Inside a 200 ampere-turn AC coil, this part is repelled by a fixed iron and so turns a meter's spindle. It must give 13 µN·m at full scale, through a swing of 96 degrees, and read within 1.5%.

It is staked on a collet with a 1.8 mm spigot; the collet's shoulder is the datum, and distances run rearward from it. The fixed iron is a curved strip, 75 degrees long, inner radius 5.64, its rear edge 16.4 mm back. It is 17 mm tall at one end and narrows to 7 at the other. Two keys beside it stand in to a radius of 5.6 over the last 6 mm. The coil former's floor is also 16.4 mm back. A 1 mm spindle runs along the axis.

The whole rotor weighs only 1 g and runs on jewels, so weight matters. 50,000 a year.

Torque needs iron close to the fixed strip and along most of its height; the jewels want little of it. A thin vane on a short radial arm gives both.

The sheet is 0.38 mm DC01 steel, which is cheap and soft magnetically once annealed after forming. Without the anneal, hysteresis would spoil the 1.5%; nickel-iron would do better but costs more.

The vane hangs parallel to the spindle, with its middle at a radius of 4.8 mm, and reaches 14.9 mm back from the shoulder, 1.5 mm short of the floor. Two wings, bent in by 26 degrees, let it follow the round bore. It is thus 6 mm wide, yet stays within a radius of 5.2 mm: over 0.4 mm from both the keys and the fixed iron.

A progressive die bends the wings first and then turns the vane down. The hub has a 1.85 mm hole for the spigot.

The part in CadQuery (millimetres):

```python
"""Moving iron. Z runs forward from the hub's rear face; the collet's shoulder bears on the front face, at z = 0.38."""

from math import cos, radians, sin, tan
import cadquery as cq

IRON_T = 0.38
MOVING_R, MOVING_L, WEB, WING, WING_ANGLE = 4.8, 14.5, 2.6, 1.8, 26
STAKE_PLAY = 0.05
SPIGOT_D = 1.8
HUB_D = 3.6

inner, outer = MOVING_R - IRON_T / 2, MOVING_R + IRON_T / 2

hub = cq.Workplane("XY").circle(HUB_D / 2).extrude(IRON_T)

arm = (
    cq.Workplane("XZ")
    .polyline([
        (0, 0), (inner, 0), (inner, -MOVING_L),
        (outer, -MOVING_L), (outer, IRON_T), (0, IRON_T),
    ])
    .close()
    .extrude(0.9, both=True)
    .edges(cq.selectors.NearestToPointSelector((inner, 0, 0)))
    .fillet(IRON_T)
    .edges(">X and >Z")
    .fillet(2 * IRON_T)
)

# two wings follow the bore
x, y = MOVING_R - WING * sin(radians(WING_ANGLE)), WEB / 2 + WING * cos(radians(WING_ANGLE))
dx, dy = IRON_T / 2 * cos(radians(WING_ANGLE)), IRON_T / 2 * sin(radians(WING_ANGLE))
mitre = IRON_T / 2 * tan(radians(WING_ANGLE / 2))
wings = (
    cq.Workplane("XY", origin=(0, 0, -MOVING_L))
    .polyline([
        (x + dx, -y - dy),
        (outer, -WEB / 2 - mitre),
        (outer, WEB / 2 + mitre),
        (x + dx, y + dy),
        (x - dx, y - dy),
        (inner, WEB / 2 - mitre),
        (inner, -WEB / 2 + mitre),
        (x - dx, -y + dy),
    ])
    .close()
    .extrude(MOVING_L - 1)
    .edges("|Z")
    .edges(">>X[-2]")
    .fillet(IRON_T)
    .edges("|Z and >X")
    .fillet(2 * IRON_T)
)

result = (
    hub.union(arm)
    .union(wings)
    .faces(">Z")
    .workplane(origin=(0, 0, 0))
    .hole(SPIGOT_D + STAKE_PLAY)
)
```
